A spraying drone carries 30 kg of liquid in a tank that is lowered into its frame from above and lifted out for rinsing. Take the frame's middle and the beams' tops as datum, x aft. The side beams' inner faces are 350 mm apart and their tops 25 mm wide, and they carry the tank; an M4 screw through each beam holds it at x = 8, 25 mm down. Below the tops there is room from x = -268 to 126, above them from -269 to 133, with less at the corners. The ground is 510 mm down. The liquid's centre should lie within 15 mm of x = -62 to balance the battery. Pumps sit at the front. The tank needs a neck for a 118 mm snap cap and three 25 mm ports, for vent, outlet and level sensor. At full thrust the liquid weighs about 610 N. It holds field chemicals, outdoors; 500 a year.

Chemicals and a seamless hollow shape point to HDPE, rotomoulded with a 3 mm wall; at this volume that gives the whole body in one piece with no seam to leak.

The belly is 344 mm wide and clears each beam by 3 mm. Above the beams the tank widens to 400 mm, and these shoulders carry the load, so the two screws, in welded-in bosses, only keep it in place. The body fills the opening and encloses about 52 litres, which leaves room for foam above the 30; the level sensor has to guard against overfilling.

Flat sides would bulge, so each has two panels sunk by 8 mm. Recesses above the beams, about 150 mm wide, give a hand-hold for lifting. The outlet is in the flat floor at x = -172, near the pumps. The neck stands on the left with a 100 mm opening, and the vent on the right. Neck opening, ports and boss holes are cut after moulding.

The part in FreeCAD (millimetres):

```python
"""Tank. z = 0 is the ground, 510 mm below the beams' tops; x runs aft from the frame's middle, y to the right."""

import FreeCAD as App
import Part
from FreeCAD import Vector
import math

DECK = 485  # height of the beams' and arms' axes
TANK_SCREW_X = 8
TANK_WALL = 3
TANK_TOP = ([(126, 0), (126, 160), (92, 200), (-160, 200), (-268, 95), (-268, 0)],
            [(0, 510), (200, 510), (200, 608), (140, 627), (0, 627)],
            [(-268, 510), (126, 510), (126, 627), (-90, 627), (-268, 590)], 12)
TANK_BELLY = ([(120, 0), (120, 132), (76, 172), (-200, 172), (-264, 116), (-264, 0)],
              [(0, 178), (120, 178), (158, 204), (172, 275), (172, 550), (0, 550)],
              [(-264, 236), (-200, 178), (66, 178), (120, 226), (120, 550), (-264, 550)], 20)
TANK_PANELS, PANEL_W, PANEL_Z, PANEL_DEPTH = (-158, 12), 92, (296, 458), 8
GRIP_X, GRIP_W, GRIP_TOP = -38, 150, 540
NECK_AT, NECK_TOP, NECK_LIP = (-62, -90), 656, 100
NECK = [(0, 600), (67, 600), (67, 626), (59, 632), (59, 639), (62, 644), (59, 649), (59, NECK_TOP), (0, NECK_TOP)]  # radius and height, with the bead that the cap snaps over
VENT_AT = (-62, 112)
OUTLET_AT = (-172, -90)
LEVEL_AT = (-172, 70)
PORT_D = 25
TANK_INSERT = (14, 14, 24)  # spin-welded boss for a tank screw: its spigot, length and flange
UP = Vector(0, 0, 1)


def facing(at, way):
    """A place whose z axis points along way."""
    return App.Placement(at, App.Rotation(UP, way))


def bore(d, depth, *places):
    """Holes that go down the z axis of each place."""
    return [Part.makeCylinder(d / 2, depth, place.Base, place.Rotation.multVec(-UP)) for place in places]


def faceted(block, inset=0.0):
    """A convex block with rounded edges, inset by so much.
    An outline that ends on the centre plane is mirrored there."""
    plan, end, side, radius = block
    heights = [z for _, z in end + side]
    whole = plan[0][1] == 0
    middle = Vector(sum(x for x, _ in plan) / len(plan), 0 if whole else sum(y for _, y in plan) / len(plan),
                    (min(heights) + max(heights)) / 2)
    faces = []
    for (x0, y0), (x1, y1) in zip(plan, plan[1:] + plan[:1] * (not whole)):
        faces.append((Vector(x0, y0, 0), Vector(y1 - y0, x0 - x1, 0).normalize()))
    for (y0, z0), (y1, z1) in zip(end, end[1:]):
        faces.append((Vector(0, y0, z0), Vector(0, z1 - z0, y0 - y1).normalize()))
    for (x0, z0), (x1, z1) in zip(side, side[1:] + side[:1]):
        faces.append((Vector(x0, 0, z0), Vector(z1 - z0, 0, x0 - x1).normalize()))
    if whole:
        faces += [(Vector(p.x, -p.y, p.z), Vector(n.x, -n.y, n.z)) for p, n in faces if abs(n.y) > 1e-6]
    core = Part.makeBox(1000, 1000, 1000, middle - Vector(500, 500, 500))
    for point, normal in faces:
        facet = facing(point - normal * radius, normal)
        if max((v.Point - facet.Base).dot(normal) for v in core.Vertexes) > 0.01:
            beyond = Part.makeBox(4000, 4000, 4000, Vector(-2000, -2000, 0))
            beyond.Placement = facet
            core = core.cut(beyond)
    return Part.makeSolid(core.Solids[0].makeOffsetShape(radius - inset, 1e-4, inter=True))


def midpoint(edge):
    return edge.valueAt(edge.getParameterByLength(edge.Length / 2))


def creases(solid, hollow):
    """The sharp edges of a solid that are hollow, or those that stand out."""
    sharp = []
    for edge in solid.Edges:
        faces = solid.ancestorsOfType(edge, Part.Face)
        if len(faces) != 2:
            continue
        point = midpoint(edge)
        a, b = [face.normalAt(*face.Surface.parameter(point)) for face in faces]
        if math.degrees(a.getAngle(b)) > 3 and solid.isInside(point + (a - b).normalize() * 0.3, 1e-6, True) == hollow:
            sharp.append(edge)
    return sharp


def neck_section(inset):
    """Half the neck's section, inset by so much except at the axis. The corners above its foot are rounded."""
    points = [Vector(NECK_AT[0] + (r or -inset), NECK_AT[1], z) for r, z in NECK]
    normals = [Vector(b.z - a.z, 0, a.x - b.x).normalize() for a, b in zip(points, points[1:] + points[:1])]
    corners = []
    for (r, z), point, n0, n1 in zip(NECK, points, normals[-1:] + normals[:-1], normals):
        mitre = (n0 + n1) * (1 / (1 + n0.dot(n1)))
        if r > 0 and z > NECK[0][1]:
            radius = math.copysign(4, n0.x * n1.z - n0.z * n1.x)  # negative in a hollow corner
            centre = point - mitre * radius
            corners.append([centre + n * (radius - inset) for n in (n0, (n0 + n1).normalize(), n1)])
        else:
            corners.append([point - mitre * inset])
    edges = []
    for corner, following in zip(corners, corners[1:] + corners[:1]):
        if len(corner) == 3:
            edges.append(Part.Arc(*corner).toShape())
        edges.append(Part.LineSegment(corner[-1], following[0]).toShape())
    return Part.Face(Part.Wire(edges))


def tank_body(inset):
    """The tank's outside, or its room if it is inset by the wall."""
    side = max(y for _, y in TANK_BELLY[0])
    floor = side - PANEL_DEPTH
    body = faceted(TANK_TOP, inset).fuse(faceted(TANK_BELLY, inset)).removeSplitter()
    body = body.makeFillet(2.5 + inset, creases(body, True))
    for x in TANK_PANELS:  # sunk panels stiffen the sides
        w, (z0, z1) = PANEL_W / 2, PANEL_Z
        panel = faceted(([(x - w + 12, floor), (x + w - 12, floor), (x + w + 28, floor + 40), (x - w - 28, floor + 40)],
                         [(floor + 40, z1 + 28), (floor, z1 - 12), (floor, z0 + 12), (floor + 40, z0 - 28)],
                         [(x - w - 28, z0 - 6), (x - w - 6, z0 - 28), (x + w + 6, z0 - 28), (x + w + 28, z0 - 6), (x + w + 28, z1 + 28),
                          (x - w - 28, z1 + 28)], 8), -inset)
        body = body.cut([panel, panel.mirror(Vector(0, 0, 0), Vector(0, 1, 0))])
    body = body.makeFillet(8 - inset, [e for e in creases(body, False) if midpoint(e).z < PANEL_Z[1] + 5])
    w = GRIP_W / 2
    grip = faceted(([(GRIP_X - w - 20, side + 1), (GRIP_X + w + 20, side + 1), (GRIP_X + w + 20, side + 40), (GRIP_X - w - 20, side + 40)],
                    [(side + 40, GRIP_TOP + 6), (side, GRIP_TOP - 3)],
                    [(GRIP_X - w - 16, 490), (GRIP_X + w + 16, 490), (GRIP_X + w - 12, GRIP_TOP + 6), (GRIP_X - w + 12, GRIP_TOP + 6)], 8), -inset)
    body = body.cut([grip, grip.mirror(Vector(0, 0, 0), Vector(0, 1, 0))])
    body = body.makeFillet(5 - inset, [e for e in creases(body, False)
                                       if DECK < midpoint(e).z < GRIP_TOP + 5 and abs(midpoint(e).x - GRIP_X) < GRIP_W])
    neck = neck_section(inset).revolve(Vector(*NECK_AT, 0), UP, 360)
    return body.fuse(neck).removeSplitter()


def tank_ports():
    """The places of the vent, the outlet and the level sensor, z out of the tank."""
    return [facing(Vector(*VENT_AT, TANK_TOP[1][-1][1]), UP),
            *[facing(Vector(*at, TANK_BELLY[1][0][1]), -UP) for at in (OUTLET_AT, LEVEL_AT)]]


def tank_inserts():
    """On the belly's sides, behind the side beams."""
    return [facing(Vector(TANK_SCREW_X, s * TANK_BELLY[1][-2][0], DECK), Vector(0, s, 0)) for s in (-1, 1)]


tank = tank_body(0).cut(tank_body(TANK_WALL))
tank = tank.cut(bore(NECK_LIP, 2 * TANK_WALL, facing(Vector(*NECK_AT, NECK_TOP), UP))
                + bore(PORT_D, 2 * TANK_WALL, *tank_ports())
                + bore(TANK_INSERT[0], 2 * TANK_WALL, *tank_inserts()))

result = tank
Part.show(result)
```
